Please design the lowest module of the insulating base inside a 240 V house load center. It supports the lower ends of two live buses and two neutral rails, and four rows of plug-on breakers. x runs from the centre line, y from the box's lower end, z from the wall.

- Room: y = 20 to the seam at 197, and to 200 beside the blade below.
- Box: steel to z = 1.5, M4 thread at x = 0, y = 99.6, in a steel collar 5.5 mm across that rises to z = 2.9.
- Middle module: a 1.7 mm insulating blade at x = 13.8 reaches down to y = 187 and must be enclosed on both sides. Beyond x = ±115.5 the module itself reaches down to y = 186.
- Buses: underside z = 14.5, 2.5 mm thick, x = ±17 to ±40.5. They end at y = 132.7 left and 107.3 right. From the top row down, the left and right bus in turn send a live finger 10.5 mm past the centre line, which carries the breakers' stab. Windows of 8 x 18 mm at x = -28.5, y = 132.7 and x = 28.5, y = 111.5 take a catch each.
- Rails: 2.5 mm thick at x = ±55.3. Toes start at y = 98, span z = 12 to 18.5, and swing in from the front.
- Neutral bars: 12.7 mm wide at x = ±100.3. They end at y = 221.5, above this module.
- Breakers: rows at y = 107.3 to 183.5, 25.4 mm pitch, seat z = 27.5, hooks 140 mm across.

Hot parts keep 12.7 mm from steel. Quantity: 100,000 a year.

This module anchors the rails' lower ends. Each toe slides under a moulded roof 3.3 mm thick with 0.2 mm of play, and the rail then swings down. The toe needs no screw, which suits assembly from the front.

It is injection moulded in flame-retardant PC, because the deck must insulate live metal and carry hooks, ledges and catches in one piece. The deck's top at z = 14.5 leaves 13 mm to the flat steel, against the 12.7 mm asked. The screw's collar stands 1.4 mm higher, but no bus lies over it: the nearest live metal, the bend under the lowest stab, is 13.7 mm away. The screw's head is only about 8 mm from that bend in a straight line, but the wall of its well stands between them and rises 18 mm above the head, so the way through air is longer than the 12.7 mm.

A 2 mm rib winds between the buses up to the breakers' seat at z = 27.5. At the seam it opens into a fork that encloses the neighbour's blade with 0.3 mm on each side. A path between the buses must then go round the blade instead of straight through the joint.

Eight hooks take the breakers' heels. Their undersides are formed by steel rising through openings in the deck, so the tool needs no slides there. The M4 screw's head lies in a 9 mm well, walled off from the live fingers. The channels at x = ±100.3 and their four catches stay empty, as the neutral bars end above the seam.

CAD program (CadQuery, mm):

```python
"""Foot base."""

import cadquery as cq
from math import copysign, degrees, radians, tan

SIDES = LEFT, RIGHT = -1, 1
DRAFT, SHUT_OFF = 0.6, 3
WIDTH, SHEET = 362, 1.5
WALL, RIB, DECK = 2.5, 1.8, 14.5  # the deck keeps the buses 13 mm off the steel
UNDER = DECK - WALL
BASE_X, BASE_FOOT, BASE_TOP, SEAM, SEAM_GAP, TONGUE = 118.5, 95, 422, 197, 0.3, (3, 11)
LAP, LAP_Y = (5.2, 13), 200  # at the seam the next module's blade reaches into a fork of this barrier
TROUGH, TROUGHS = 1, [(0, 21), (35, 41.5)]  # the deck is sunk under the buses' edges, against creepage
STAB_PAD = (-7, 7, 2, 7)  # carries each stab in the trough
POST_X = {LEFT: BASE_X, RIGHT: 129}  # the right corner post stands on an ear
EAR_Y = 106
POST_TOP, POST, POST_WALL = 34, [(-9.5, 96.5), (-1.5, 96.5, 2), (-1.5, 104)], 2.6  # top, centre line, wall
BASE_SCREW, WELL, WELL_FLOOR = (0, 99.6), 9, 6
UNDER_RIBS = (20, 45, 80)
PITCH = 25.4
ROWS = [386.7 - PITCH * i for i in range(8, 12)]
SEAT = DECK + 13  # the branch breakers stand on the barrier and on a rib beside the hooks
HOOK_X, HOOK, HOOK_LEDGE = 70, (9, 14), SEAT + 5  # heel hooks for one-inch plug-on breakers
DECK_HOLE, DECK_HOLES = 3.5, [(s * 65.3, y - PITCH / 2) for s in SIDES for y in ROWS[:3]]
CHANNEL_X, CHANNEL_Y = (89.5, 110), (98, 416)
BARRIER, BARRIER_X, BOSS, BOSS_X, BOSS_DROP = 2, 13.8, (5.6, 3), 7, 6.5
BARRIER_TURN = [(-BOSS_X, -BOSS_DROP), (-BARRIER_X, -13, 2), (-BARRIER_X, -32.8, 8), (BARRIER_X, -32.8, 0.5), (BARRIER_X, -52, 2),
                (BOSS_X, -2 * PITCH - BOSS_DROP)]
BARRIER_TAIL = BARRIER_TURN[:2] + [(-BARRIER_X, -36.2, 0.5), (BARRIER_X, -36.2, 0.5), (BARRIER_X, -29)]
DECK_RIBS = [  # top and centre line, on the right; mirrored to the left
    (16, [(48, 98), (48, 399)], 1.2), (16, [(50.4, 98), (50.4, 399)], 1.2),
    (SEAT, [(61.5, 396), (61.5, 95.6)], RIB), (16.5, [(61.5, 96.5), (77.5, 96.5), (77.5, 418)], RIB),  # edges of the hook row
    (15.5, [(114.5, 107), (114.5, 373)], 1.2), (16, [(110.5, 129), (118, 129)], RIB)]
CHANNEL_RIBS = [(x0, x1, 129) for x0, x1 in ((89, 93.6), (107, 110.5))]  # they would centre longer neutral bars
BUS_PAD = (BARRIER_X, 16.3, ROWS[2] + 6, ROWS[2] + 15)
BAR_CATCH = 166
BARB, BARB_SPAN, CATCH_HIGH, CATCH_DEEP, CATCH_ROOT, CATCH_PLAY = 0.8, (3.2, 7), 1.8, 5, (-8.4, -6.2), 0.2
LEDGE_X, LEDGE_TOP, LEDGES = (9, 10.9), 20.5, [(-SIDES[i % 2], y + 4.5, y + 9.5) for i, y in enumerate(ROWS)]  # the bus fingers hook under these
BUS = 2.5
BUS_TOP = 415.5
WINDOW, WINDOW_X, WINDOW_RISE = (8, 18), 28.5, {LEFT: 0, RIGHT: 4.2}
BAR_X = 100.3
BAR_WIDE = 12.7
GROOVE = (1.2, 2.9)
M4_HOLE = 4.5
COLLAR_ROOM = (6.2, 2)
RAIL_X = 55.3
RAIL_RIB = 18.5
RAIL_SLOT = 2.7
RAIL_CATCH, RAIL_TOE = 273, (98, 18.5)
FOOT_Y = 407


def rib(a, b, thick, start, end, draft=DRAFT, ends=(1, 1)):
    """A straight rib from a to b that narrows from start to end; ends tells which of its ends lean too."""
    a, b = cq.Vector(*a), cq.Vector(*b)
    length, high = (b - a).Length, abs(end - start)
    inset = high * tan(radians(draft))
    along = (b - a).normalized()
    side = along.cross(cq.Vector(0, 0, copysign(1, end - start)))
    plane = cq.Plane(a - side * (thick / 2) + cq.Vector(0, 0, start), along, side)
    wedge = cq.Solid.makeWedge(length, high, thick, inset * ends[0], inset, length - inset * ends[1], thick - inset)
    return wedge.moved(plane.location)


def oblong(x0, x1, y0, y1, start, end, draft=DRAFT):
    middle = (y0 + y1) / 2
    return rib((x0, middle), (x1, middle), y1 - y0, start, end, draft)


def disc(at, d, start, end):
    high = abs(end - start)
    return cq.Solid.makeCone(d / 2, d / 2 - high * tan(radians(DRAFT)), high, cq.Vector(*at, start), cq.Vector(0, 0, copysign(1, end - start)))


def band(path, thick, start, end):
    """A drafted wall along its centre line; a third number is the inside radius."""
    half, inset = thick / 2, abs(end - start) * tan(radians(DRAFT))
    section = [(-half, start), (half, start), (half - inset, end), (inset - half, end)]
    points = [cq.Vector(*p[:2]) for p in path]
    ways = [(b - a).normalized() for a, b in zip(points, points[1:])]
    solids, joints = [], [(0, 1)]
    for p, corner, u, v in zip(points[1:], path[1:], ways, ways[1:]):
        if not corner[2:]:
            joints.append((-half, 1))
            continue
        turn, hand, radius = u.getAngle(v), copysign(1, u.cross(v).z), corner[2] + half
        reach = radius * tan(turn / 2)
        inward = cq.Vector(-u.y, u.x) * hand
        plane = cq.Plane(p - u * reach, inward, inward.cross(cq.Vector(0, 0, 1)))
        bend = cq.Workplane(plane).polyline(section).close().revolve(degrees(turn), (radius, 0), (radius, hand))
        solids.append(bend.solids().val())
        joints.append((reach, 0))
    joints.append((0, 1))
    for a, b, way, (back, lean_a), (ahead, lean_b) in zip(points, points[1:], ways, joints, joints[1:]):
        a, b = a + way * back, b - way * ahead
        solids.append(rib((a.x, a.y), (b.x, b.y), thick, start, end, ends=(lean_a, lean_b)))
    return solids


def group(solids):
    return cq.Workplane("XY").newObject(solids)


def raised(path, y):
    return [(p[0], p[1] + y, *p[2:]) for p in path]


def catches():
    """Place, side on which the barb stands out, ledge height and root width of each sprung catch."""
    buses = [(s * (WINDOW_X - WINDOW[0] / 2), y + WINDOW_RISE[s], -s, DECK + BUS + CATCH_PLAY, WINDOW[0] - 0.2) for s, y in zip(SIDES, ROWS[2:])]
    bars = [(s * BAR_X + e * BAR_WIDE / 2, BAR_CATCH, -e, UNDER + GROOVE[0] + CATCH_PLAY, 5.5) for s in SIDES for e in SIDES]
    return buses + bars


def shaft_under(x0, x1, y0, y1, top):
    """The opening through the deck under a ledge."""
    flare = top * tan(radians(SHUT_OFF))
    return oblong(min(x0, x1) - flare, max(x0, x1) + flare, y0 - flare, y1 + flare, 0, top, SHUT_OFF)


def base_shafts():
    hooks = [shaft_under(s * (HOOK_X - 5), s * (HOOK_X + 1.5), y - HOOK[1] / 2, y + HOOK[1] / 2, HOOK_LEDGE) for s in SIDES for y in ROWS]
    barbs = [shaft_under(x - 0.3 * s, x + (BARB + 0.4) * s, y + BARB_SPAN[0] - 0.2, y + BARB_SPAN[1] + 0.4, z) for x, y, s, z, _ in catches()]
    rails = [shaft_under(s * (RAIL_X - 1.45), s * (RAIL_X + 1.45), RAIL_TOE[0] - 0.5, RAIL_TOE[0] + 2.2, RAIL_TOE[1] + CATCH_PLAY) for s in SIDES]
    ledges = [shaft_under(s * (LEDGE_X[0] - 0.2), s * LEDGE_X[1], y0 - 0.2, y1 + 0.2, DECK + BUS + CATCH_PLAY) for s, y0, y1 in LEDGES]
    return hooks + barbs + rails + ledges


def base_pockets():
    """Blind holes that reach below the deck."""
    return [disc(BASE_SCREW, WELL, SEAT, WELL_FLOOR)] + [disc(at, DECK_HOLE, DECK, UNDER - 3) for at in DECK_HOLES]


def bus_rows(side):
    return ROWS[SIDES.index(side)::2]


# deck, with the channels for bars and rails
base = (
    cq.Workplane("XY", origin=(0, 0, UNDER))
    .moveTo(-BASE_X, BASE_TOP)
    .lineTo(-BASE_X, BASE_FOOT + 4)
    .tangentArcPoint((4, -4))
    .lineTo(POST_X[RIGHT] - 4, BASE_FOOT)
    .tangentArcPoint((4, 4))
    .lineTo(POST_X[RIGHT], EAR_Y - 2)
    .tangentArcPoint((-2, 2))
    .lineTo(BASE_X, EAR_Y)
    .lineTo(BASE_X, BASE_TOP)
    .close()
    .extrude(WALL)
)
base = base.cut(group(
    [oblong(s * CHANNEL_X[0], s * CHANNEL_X[1], *CHANNEL_Y, UNDER, DECK, 0) for s in SIDES]
    + [oblong(s * RAIL_X - RAIL_SLOT / 2, s * RAIL_X + RAIL_SLOT / 2, RAIL_TOE[0], FOOT_Y, UNDER, DECK, 0) for s in SIDES]))

# skirt, ribs, bosses and channel floors under the deck
skin = RIB + (UNDER - SHEET) * tan(radians(DRAFT))
mid = skin / 2
skirt = [(mid - BASE_X, BASE_TOP), (mid - BASE_X, BASE_FOOT + mid, 4 - skin), (POST_X[RIGHT] - mid, BASE_FOOT + mid, 4 - skin),
         (POST_X[RIGHT] - mid, EAR_Y - mid, 2 - skin), (BASE_X - mid, EAR_Y - mid), (BASE_X - mid, BASE_TOP)]
base = base.union(group(
    band(skirt, skin, UNDER, SHEET)
    + [rib((s * x, BASE_FOOT + 1), (s * x, BASE_TOP - 1), RIB, UNDER, SHEET) for s in SIDES for x in UNDER_RIBS]
    + [rib((1 - BASE_X, SEAM), (BASE_X - 1, SEAM), 2 * RIB + SEAM_GAP, UNDER, SHEET)]
    + [oblong(s * (CHANNEL_X[0] - WALL), s * (CHANNEL_X[1] + WALL), BASE_FOOT + 1, CHANNEL_Y[1] + WALL, UNDER - WALL, UNDER, 0) for s in SIDES]
    + [oblong(s * RAIL_X - 4, s * RAIL_X + 4, BASE_FOOT + 1, FOOT_Y, UNDER - WALL, UNDER, 0) for s in SIDES]
    + [disc(at, DECK_HOLE + 3, UNDER, UNDER - 5) for at in DECK_HOLES]))

sunk = DECK - TROUGH
base = base.cut(group([oblong(s * x0, s * x1, bus_rows(s)[-1] - TROUGH, BUS_TOP + TROUGH, sunk, DECK, 0) for s in SIDES for x0, x1 in TROUGHS]))
x0, x1, y0, y1 = STAB_PAD
base = base.union(group(
    [oblong(x0, x1, y + y0, y + y1, sunk, DECK, 0) for y in ROWS]
    + [oblong(-UNDER_RIBS[0], UNDER_RIBS[0], BASE_FOOT + 1, BASE_TOP - 1, UNDER - TROUGH, UNDER, 0)]))

# ribs and corner posts on the deck
ribs = [solid for s in SIDES for top, path, thick in DECK_RIBS for solid in band([(s * x, y) for x, y in path], thick, DECK, top)]
ribs += [solid for s in SIDES for solid in band([(s * (POST_X[s] + p[0]), *p[1:]) for p in POST], POST_WALL, DECK, POST_TOP)]
ribs += [rib((s * x0, y), (s * x1, y), RIB, UNDER, DECK + 1) for s in SIDES for x0, x1, y in CHANNEL_RIBS]
base = base.union(group(ribs))

# the barrier winds between the buses
bosses = [(s * BOSS_X, y - BOSS_DROP) for s in SIDES for y in ROWS[::2]]
turns = band(raised(BARRIER_TURN[3:], ROWS[0] + 2 * PITCH), BARRIER, sunk, SEAT)
turns += band(raised(BARRIER_TURN, ROWS[0]), BARRIER, sunk, SEAT)
turns += band(raised(BARRIER_TAIL, ROWS[2]), BARRIER, sunk, SEAT)
turns += [rib((-BOSS_X, y - BOSS_DROP), (BOSS_X, y - BOSS_DROP), BARRIER, sunk, SEAT) for y in ROWS[::2]]
turns += [disc(at, BOSS[0], sunk, SEAT) for at in bosses]
turns += [oblong(*pad, sunk, LEDGE_TOP) for pad in [BUS_PAD] + [(s * LEDGE_X[0], s * BARRIER_X, *span) for s, *span in LEDGES]]
base = base.union(group(turns))
base = base.cut(group([disc(at, BOSS[1], SEAT, DECK + 4) for at in bosses]))
base = base.union(group([disc(BASE_SCREW, WELL + 2.8, UNDER, z) for z in (SHEET, SEAT)]))

# breaker hooks with their gussets; slots for the rails
hooks = (
    cq.Workplane("XY", origin=(0, 0, DECK))
    .pushPoints([(s * HOOK_X, y) for s in SIDES for y in ROWS])
    .placeSketch(cq.Sketch().rect(*HOOK).vertices().fillet(1))
    .extrude(HOOK_LEDGE + 3 - DECK, taper=DRAFT)
)
base = base.union(hooks)
base = base.union(group(
    [rib((s * (HOOK_X + 3.5), y + e * 5), (s * (HOOK_X + 7.5), y + e * 5), RIB, DECK, HOOK_LEDGE - 3) for s in SIDES for y in ROWS for e in SIDES]
    + [rib((x, 131 if e == s else RAIL_TOE[0]), (x, RAIL_CATCH - 6), RIB, DECK, RAIL_RIB)
       for s in SIDES for e in SIDES for x in [s * RAIL_X + e * (RAIL_SLOT + RIB) / 2]]
    + [oblong(s * (RAIL_X - 3.5), s * (RAIL_X + 3.5), BASE_FOOT + 0.2, RAIL_TOE[0] + 2, DECK, RAIL_TOE[1] + 3.5) for s in SIDES]))

# each catch is a beam that stands free in a window and bends sideways
(heel, neck), tip, beams = CATCH_ROOT, BARB_SPAN[1] + 0.2, []
base = base.cut(group([oblong(x - 3.9 * s, x + 2 * s, y + neck + 0.2, y + tip + 1.4, 0, DECK) for x, y, s, _, _ in catches()]))
for x, y, s, z, root in catches():
    barb = [(-0.5, z), (BARB, z), (BARB, z + 0.3), (-0.3, z + CATCH_HIGH), (-0.5, z + CATCH_HIGH)]
    beams += [oblong(x - 2 * s, x - 0.2 * s, y + heel, y + tip, UNDER, z + CATCH_HIGH),
              oblong(x - root * s, x - 0.2 * s, y + heel, y + neck, UNDER, z + CATCH_HIGH),
              oblong(x - 2 * s, x - 0.2 * s, y + neck - 1.4, y + tip, UNDER, UNDER - CATCH_DEEP)]
    beams.append(
        cq.Workplane("XZ", origin=(0, y + BARB_SPAN[1], 0))
        .polyline([(x + s * u, v) for u, v in barb])
        .close()
        .extrude(BARB_SPAN[1] - BARB_SPAN[0])
        .solids()
        .val()
    )
base = base.union(group(beams))
base = base.cut(group(base_shafts() + base_pockets()))
base = base.union(group([rib((BARRIER_X, LAP_Y + 1.5), (BARRIER_X, LAP_Y - LAP[1] - RIB), LAP[0], UNDER, z) for z in (SHEET, SEAT)]))
for d, z in ((M4_HOLE, DECK), (COLLAR_ROOM[0], SHEET + COLLAR_ROOM[1])):
    base = base.cut(cq.Workplane("XY").center(*BASE_SCREW).circle(d / 2).extrude(z))

# the seam to the next module, whose tongues flank this one and whose blade laps the barrier
gap = SEAM_GAP / 2
flank = BASE_X - TONGUE[0] - gap
blade, fork = BARRIER / 2 + gap, LAP[0] / 2 + SEAM_GAP - gap
field = [(-WIDTH, WIDTH, SEAM - TONGUE[1] - gap),
         (-flank, BARRIER_X - blade, SEAM - gap), (BARRIER_X + blade, flank, SEAM - gap),
         (0, 2 * BARRIER_X, LAP_Y - LAP[1] - gap),
         (BARRIER_X - fork, BARRIER_X - blade, LAP_Y - gap), (BARRIER_X + blade, BARRIER_X + fork, LAP_Y - gap)]
module = group([oblong(x0, x1, 0, y, UNDER, z) for z in (0, HOOK_LEDGE + 4) for x0, x1, y in field]).combine()

result = base.intersect(module)
```
